A motor shaft that also carries vacuum to a nozzle. Stations are in mm from the motor's mounting face, forward positive.
- Bearings, 10 mm bore: -45 to -40 and -7 to -2. The rear one takes a 50 N rearward crash.
- Rotor: four steel cups, 12 mm bore, pressed on, with two ring magnets between; -37 to -10.
- Code wheel, 9 mm bore: must stop at -52.85; M3 set screw at -56.25.
- Rear end at -78.5: air fitting with an M5 stud entering 5 mm, clamping a flag that needs clocking.
- Nozzle holder, 8 mm bore: seats at 18.2; three M3 set screws at 21.6. Its bore narrows to 7 mm at 26.6.
- Nozzle shank's end at 27.5, with an O-ring 3.5 x 1.2 mm to seal between it and the shaft.
- Flag, code wheel and holder must line up.
- Stall torque 0.46 N m; 3,000 a year.

The magnets sit directly on the shaft, so plain steel would lead their flux past the air gap. Stainless 303 is nearly non-magnetic, cuts freely and resists rust. The shaft is turned from gun-drilled bar with a 3 mm bore, and its seats are ground in one holding.

Diameters fall away from a 13.6 mm collar, so everything slides on from its own end. The cups start on an 11.95 mm land, press onto 12.03 mm and stop at the collar. Its 12.5 mm step stops the rear bearing. The shaft is eased to 9.97 mm where the bearings only pass.

Two flats in line clock flag, code wheel and holder. Under the holder's screws a 7 mm waist takes their burrs, so the holder still comes off. Even counted as a 6 mm tube there, 0.46 N m gives 12 MPa.

The front face stands at 26.5 mm, 1 mm from the shank, so the 1.2 mm cord is squeezed by 17%. A small undercut lip round the bore keeps the ring on when the nozzle is out.

The model, in CadQuery:

```python
"""Shaft."""

import cadquery as cq

FRONT_CAP_L = 8
REAR_CAP_L = 9
LEAD_IN = 0.3
EDGE_BREAK = 0.1
SHEET, STATOR_SHEETS = 0.5, 62
STACK_L = SHEET * STATOR_SHEETS
STACK_FRONT_Z = -FRONT_CAP_L
STACK_REAR_Z = STACK_FRONT_Z - STACK_L
STACK_MID_Z = STACK_FRONT_Z - STACK_L / 2
MOTOR_REAR_Z = STACK_REAR_Z - REAR_CAP_L
ROTOR_SHEET, CUP_SHEETS, CUP_BORE = SHEET, 12, 12
MAGNET_T = 1.5
CUP_L = CUP_SHEETS * ROTOR_SHEET
ROTOR_L = 4 * CUP_L + 2 * MAGNET_T
ROTOR_REAR_Z = STACK_MID_Z - ROTOR_L / 2
ROTOR_FRONT_Z = ROTOR_REAR_Z + ROTOR_L
SHAFT_D, SHAFT_REAR_Z, NOSE_Z, TAIL_D = 10, -78.5, 18.2, 9
SHAFT_BORE, SHAFT_FRONT_Z = 3, 26.5
JOURNAL_D = SHAFT_D + 0.005  # k5 in the 6800 bearings
SHAFT_END_D = SHAFT_D - 0.03  # eased for the bearings to slide on
CUP_SEAT_D, CUP_LEAD_D = CUP_BORE + 0.03, CUP_BORE - 0.05  # r6 in the cups, and the land that starts them square
STOP_D, STOP_L, ABUTMENT_D, BEARING_GAP = 13.6, 2, 12.5, 3  # the collar that stops the cups, and its step for the rear bearing
TAIL_PLAY = 0.005  # g5 in the encoder hub
PORT_THREAD, PORT_DEPTH = 5, 8  # M5 air port
NOSE_D, NOSE_PLAY = 8, 0.02  # the end in the holder is stepped down, so that the set screws have 3 mm of thread
WAIST_D, WAIST_W = 7, 3.2  # takes the set screws' points and their burrs
FLAT_ANGLE, TAIL_FLAT, NOSE_FLAT = 270, 4, 3  # two flats in line, from the axis: they clock flag, code wheel and holder, and hold the shaft for the fitting
LIP_ROOT_D, LIP_D, LIP_H, LIP_LAND = 3.8, 4.2, 0.9, 0.2  # half dovetail round the bore: the nozzle seal's inner wall and keeper
BEARING_W = 5
FRONT_BEARING_Z = ROTOR_FRONT_Z + BEARING_GAP
REAR_BEARING_Z = ROTOR_REAR_Z - BEARING_GAP - BEARING_W
BOSS_H = 1.5
BOARD_T = 1.6
BOARD_Z = MOTOR_REAR_Z - BOSS_H
BOARD_TOP_Z = BOARD_Z - BOARD_T
READER = (3.4, 4, 1)
READER_GAP = 0.75
DISC_Z = BOARD_TOP_Z - READER[2] - READER_GAP
DISC_SCREW_AT = 3.4
SET_Z = 21.6

SHAFT_STEPS = [(TAIL_D - TAIL_PLAY, SHAFT_REAR_Z), (SHAFT_END_D, DISC_Z), (JOURNAL_D, REAR_BEARING_Z), (ABUTMENT_D, REAR_BEARING_Z + BEARING_W),
               (STOP_D, ROTOR_REAR_Z - STOP_L), (CUP_SEAT_D, ROTOR_REAR_Z), (CUP_LEAD_D, ROTOR_FRONT_Z), (JOURNAL_D, FRONT_BEARING_Z),
               (SHAFT_END_D, FRONT_BEARING_Z + BEARING_W), (NOSE_D - NOSE_PLAY, NOSE_Z)]
SHAFT_SPANS = [(size, z, end) for (size, z), end in zip(SHAFT_STEPS, [z for _, z in SHAFT_STEPS[1:]] + [SHAFT_FRONT_Z])]
TAIL_FLAT_Z = DISC_Z - DISC_SCREW_AT + WAIST_W / 2
LIP_Z = SHAFT_FRONT_Z + LIP_H

bore = SHAFT_BORE / 2
outside = [(size / 2, z) for size, *ends in SHAFT_SPANS for z in ends]
lip = [(LIP_ROOT_D / 2, SHAFT_FRONT_Z), (LIP_D / 2, LIP_Z - LIP_LAND), (LIP_D / 2, LIP_Z)]
shaft = (
    cq.Workplane("XZ")
    .polyline([(bore, SHAFT_REAR_Z), *outside, *lip, (bore, LIP_Z)])
    .close()
    .revolve(360, (0, 0, 0), (0, 1, 0))
)
for z, edge in ((SHAFT_REAR_Z, LEAD_IN), (DISC_Z, EDGE_BREAK), (FRONT_BEARING_Z, LEAD_IN), (NOSE_Z, LEAD_IN), (SHAFT_FRONT_Z, LEAD_IN)):
    shaft = (
        shaft.edges(cq.selectors.BoxSelector((-1, -1, z - 0.01), (1, 1, z + 0.01)))
        .edges(cq.selectors.RadiusNthSelector(-1))
        .chamfer(edge)
    )

waist = (
    cq.Workplane("XY", origin=(0, 0, SET_Z - WAIST_W / 2))
    .circle(SHAFT_D / 2)
    .circle(WAIST_D / 2)
    .extrude(WAIST_W)
)
port = cq.Workplane("XY", origin=(0, 0, SHAFT_REAR_Z)).circle(PORT_THREAD / 2).extrude(PORT_DEPTH)
shaft = shaft.cut(waist).cut(port)

for height, z0, z1 in ((TAIL_FLAT, SHAFT_REAR_Z, TAIL_FLAT_Z), (NOSE_FLAT, SET_Z - WAIST_W / 2, SET_Z + WAIST_W / 2)):
    flat = (
        cq.Workplane("XY")
        .box(SHAFT_D, SHAFT_D, z1 - z0, centered=(False, True, False))
        .translate((height, 0, z0))
        .rotate((0, 0, 0), (0, 0, 1), FLAT_ANGLE)
    )
    shaft = shaft.cut(flat)

result = shaft
```
